Four countersunk M8 screws hold a robot's removable load deck down on 30 mm square steel posts. Each post is a tube with 3 mm walls, closed flush at the top by a welded steel cap, 8 mm thick, that has the M8 thread. Each screw passes a 3 mm aluminium deck plate and, right under it, an aluminium tube 40 mm wide and 20 mm high with 3 mm walls. Design the piece that lets the screw be tightened without crushing the tube; it becomes a permanent part of the deck, its head end flush with the plate and its foot flat on the post. One post carries up to 770 N, and 800 pieces are needed a year.

Tightening the screw would squeeze the tube's thin walls together, so a solid column has to carry the clamping force straight from screw head to post. Its height is the stack itself: 20 + 3 = 23 mm.

I turn it from 6061-T6 bar, which welds to the aluminium plate and tube. The outside is 24 mm, which leaves 5 mm of the tube's inner width on each side. It also leaves a 3 mm wall round the 17.9 mm countersink that sinks the M8 head flush. The bore is 9 mm.

The foot carries a 2 × 2 mm bevel. It makes room for the weld to the tube's lower wall, so the weld can be dressed flush and the boss still stands flat. The remaining 20 mm ring has 250 mm² of bearing area, and 770 N puts only 3 MPa on it. The screw itself presses far harder: an M8 of class 8.8, fully tightened, pulls with about 17 kN, which is 68 MPa. Together that makes 71 MPa, still below the 110 MPa or so at which 6061 yields beside a weld.

The model, in build123d:

```python
"""Deck boss. Takes a countersunk M8 screw and keeps it from crushing the rib."""

from build123d import *

PLATE = 3
CLEAR = {3: 3.4, 4: 4.5, 5: 5.5, 6: 6.6, 8: 9}  # ISO 273 medium
CSK_HEAD = 2.24  # ISO 10642: head diameter over thread diameter
RIB_H = 20
BOSS_D = 24
WELD_BEVEL = 2


def half_section(*points):
    """The section of a turned piece, from (diameter, z) corners."""
    with BuildSketch(Plane.XZ) as section:
        with BuildLine():
            Polyline(*((d / 2, z) for d, z in points), close=True)
        make_face()
    return section.sketch


high, head = RIB_H + PLATE, 8 * CSK_HEAD
with BuildPart() as boss:
    revolve(half_section((CLEAR[8], 0), (BOSS_D - 2 * WELD_BEVEL, 0), (BOSS_D, WELD_BEVEL), (BOSS_D, high), (head, high), (CLEAR[8], high - (head - CLEAR[8]) / 2)))

result = boss.part
```
